Cover for two cylindrical lithium cells on the back of a children's robot. Only someone with a screwdriver may open it.

Measured from the middle of its open rim, z being depth:
- it closes over a tray 90.4 x 41.4 mm whose floor fills z = 0 to 2 mm;
- the cells lie along x at y = ±9.5 mm, 18.4 mm across, and their tops reach z = 23.5 mm; they must not rattle out of their cradles;
- two posts on the tray, at x = ±41.5, y = 0, end at z = 25.9 mm and take 2.9 mm tapping screws from outside;
- a cable clamp on the tray, 6.5 mm wide and 7.5 mm high, reaches out through the lower long side at x = -20 mm.

Stay within 100 x 50 x 32 mm. It gets knocked and gripped when pupils lift the robot. 5,000 a year.

A closed shell that is gripped and knocked suits ABS, moulded with 1.6 mm walls and 1° draft. Outside it is 94 x 45 x 27.5 mm.

Above 16 mm the long sides slope in to a back 29 mm high. The round cells leave that corner empty, and a hand meets no square edge.

The roof's inner face lies at 25.9 mm, right on the tray's posts. The two screws, through 3.2 mm holes, clamp roof to post and don't bend the shell.

Two ribs at x = ±15 mm hang from the roof to 23.6 mm. That is 0.1 mm above the cells, so they cannot leave their cradles. Four small stops in the long walls end at z = 2 mm, on the tray's floor. The ribs have 1° of draft, for without it they would cling to the core. Ribs and stops are 1 mm thick at the root, 63% of the wall; at 1.4 mm, 88%, they would leave sink marks outside.

The notch for the cable clamp is 6.9 mm wide at its top and widens toward the rim by 3° a side. The core forms it, and that lean lets the mould's halves shut without scraping. The end walls are closed. Nothing has to pass through them, and through a hole of even 4 mm a pupil could push a bent wire toward the cells' contacts. Closed ends also save two side cores. The 0.2 mm gap round the tray lets gas out.

The part in CadQuery (millimetres):

```python
"""Battery case."""

from math import radians, tan
import cadquery as cq

SIDES = (-1, 1)
DRAFT, LEAST_DRAFT = 1, 0.6
SHUT_OFF, SHUT_OFF_LAND = 3, 0.3  # where a mould's halves meet in an opening: their lean, which a notch's edges share, and the flat beside the wall
SHELL_PLAY = 0.2
INSIDE_R = 0.6
WALL = 1.6
NOTCH_REACH = 3.5
BOX_W = 94
BOX_H = 45
BOX_D = 27.5
BOX_BREAK = 16
BOX_BACK_H = 29
BOX_FLOOR = 2
BOX_R, RIB_X, RIB_T, RIB_L, STOP_X, LEAD_X = 3, 15, 1, 26, 30, -20
STOP_REACH = 1.4  # from the long wall, over the tray's edge
LID_SCREW_X = 41.5
LID_HOLE = 3.2
FORK_GAP = 2.5
FORK_T = 2
FORK_H = 7.5
CELL_D = 18.4
CELL_Z = 14.3


def block(x0, x1, y0, y1, z0, z1, taper):
    """A rectangle at z0, extruded to z1; taper narrows it on the way."""
    plane = cq.Plane(((x0 + x1) / 2, (y0 + y1) / 2, z0), (1, 0, 0), (0, 0, 1 if z1 > z0 else -1))
    return cq.Workplane(plane).rect(abs(x1 - x0), abs(y1 - y0)).extrude(abs(z1 - z0), taper=taper)


def notch(x0, x1, y0, y1, top, rim):
    """An opening that widens from its top to a shell's rim. It is also the steel of the core that forms it."""
    flare = (top - rim) * tan(radians(SHUT_OFF))
    return block(x0 - flare, x1 + flare, y0 - flare, y1 + flare, rim, top, taper=SHUT_OFF)


def box_body(inset):
    x, y, top = BOX_W / 2 - inset, BOX_H / 2 - inset, BOX_D - inset
    lean = BOX_BREAK * tan(radians(DRAFT))
    half = [(y, 0), (y - lean, BOX_BREAK - inset / 3), (BOX_BACK_H / 2 - inset / 2, top)]
    return (
        cq.Workplane("YZ", origin=(-BOX_W, 0, 0))
        .polyline(half + [(-u, v) for u, v in half[::-1]])
        .close()
        .extrude(2 * BOX_W)
        .edges("|X and (not <Z)")
        .fillet(BOX_R - inset)
        .intersect(block(-x, x, -BOX_H, BOX_H, 0, BOX_D + 1, taper=DRAFT))
        .edges()
        .filter(lambda e: e.Center().z > 0.01 and abs(e.Center().x) > x - 1)
        .fillet(WALL + INSIDE_R / 2 - inset)
    )


def fork_notch():
    """Takes the tray's cable clamp, a fork that grips the cable."""
    half, outer = FORK_GAP / 2 + FORK_T + SHELL_PLAY, BOX_H / 2 + SHUT_OFF_LAND
    return notch(LEAD_X - half, LEAD_X + half, -outer, NOTCH_REACH - outer, FORK_H + 2 * SHELL_PLAY, 0)


case = box_body(0).cut(box_body(WALL))
for x in SIDES:  # ribs that keep the cells down
    case = case.union(block(x * RIB_X - RIB_T / 2, x * RIB_X + RIB_T / 2, -RIB_L / 2, RIB_L / 2, BOX_D - 1, CELL_Z + CELL_D / 2 + 0.1, taper=DRAFT))
    for y in SIDES:  # stops for the tray
        stop = block(x * STOP_X - RIB_T / 2, x * STOP_X + RIB_T / 2, y * (BOX_H / 2 - WALL - STOP_REACH), y * (BOX_H / 2 - 1), BOX_BREAK + 2, BOX_FLOOR, taper=LEAST_DRAFT)
        case = case.union(stop.intersect(box_body(0.8)))
lid_holes = (
    cq.Workplane("XY", origin=(0, 0, BOX_D - WALL))
    .pushPoints([(x * LID_SCREW_X, 0) for x in SIDES])
    .circle(LID_HOLE / 2)
    .extrude(WALL)
)
case = case.cut(lid_holes).cut(fork_notch())

result = case
```
